- Grips a fuel hose on its metal stem. Each stove has two, so 100,000 a year.
- Datum: the stem's shoulder, z = 0.
- Stem: 4.6 mm across, with a 5.4 mm ridge from z = 0.8 to 1.5, three barbs of 5.0 mm, and its tip at 10.5.
- Hose: rubber under brass braid, 4 mm inside and 7.5 mm outside, starting at z = 1.5.
- Proof pressure 4 bar, about 8 N of pull on the hose. A pull must reach the stem through metal, not only through rubber.
- On one of the stems it also keeps a block with a 6 mm bore from sliding off.
- The hose flexes sharply where it leaves. Outdoor use, with petrol on the parts.

The hose's wall is 1.75 mm thick and should be squeezed by a fifth or more. Swaged to 8.4 mm outside with a 0.5 mm wall, the ferrule leaves 1.4 mm over the stem (20%) and 1.2 mm over the barbs (31%).

Its floor has a 4.6 mm hole whose lip lies in the groove before the ridge. The ridge overlaps the lip by 0.4 mm all round, so a pull goes from the braid to the stem through brass. The floor is flat only to 5.4 mm across, so it is the rounded corner around it, widening to 8.4 mm, that meets the edge of the block's 6 mm bore and stops it.

Ductile brass C260 suits deep drawing and swaging; the bottom corner is well rounded for the draw. At 11.5 mm long the ferrule covers the whole stem, and the last 1.2 mm opens into a bell so that its edge does not cut the hose.

CAD program (CadQuery, mm):

```python
"""Ferrule. Swaged, but for a bell at its mouth."""

import math

import cadquery as cq

FERRULE_D, FERRULE_L, FERRULE_T, FERRULE_R, BELL_L, BELL_RISE = 8.4, 11.5, 0.5, 1.25, 1.2, 0.25
STEM_D = 4.6

half = FERRULE_T / 2
wall = (FERRULE_D - FERRULE_T) / 2  # radius of the wall's middle line
bell_z = FERRULE_L - BELL_L
bend_top = half + FERRULE_R  # where the bend at the foot runs into the wall

# The bell leans out from the wall; its bend starts and ends one setback from the corner.
lean = math.atan2(BELL_RISE, BELL_L)
setback = FERRULE_R * math.tan(lean / 2)
bend_x = wall + setback * math.sin(lean)
bend_z = bell_z + setback * math.cos(lean)
dx, dz = half * math.cos(lean), half * math.sin(lean)

result = (
    cq.Workplane("XZ")
    .moveTo(STEM_D / 2, 0)
    # outside, from the stem hole up to the mouth
    .lineTo(wall - FERRULE_R, 0)
    .tangentArcPoint((wall + half, bend_top), relative=False)
    .lineTo(wall + half, bell_z - setback)
    .tangentArcPoint((bend_x + dx, bend_z - dz), relative=False)
    .lineTo(wall + BELL_RISE + dx, FERRULE_L - dz)
    # inside, back down from the mouth
    .lineTo(wall + BELL_RISE - dx, FERRULE_L + dz)
    .lineTo(bend_x - dx, bend_z + dz)
    .tangentArcPoint((wall - half, bell_z - setback), relative=False)
    .lineTo(wall - half, bend_top)
    .tangentArcPoint((wall - FERRULE_R, FERRULE_T), relative=False)
    .lineTo(STEM_D / 2, FERRULE_T)
    .close()
    .revolve(360, (0, 0, 0), (0, 1, 0))
)
```
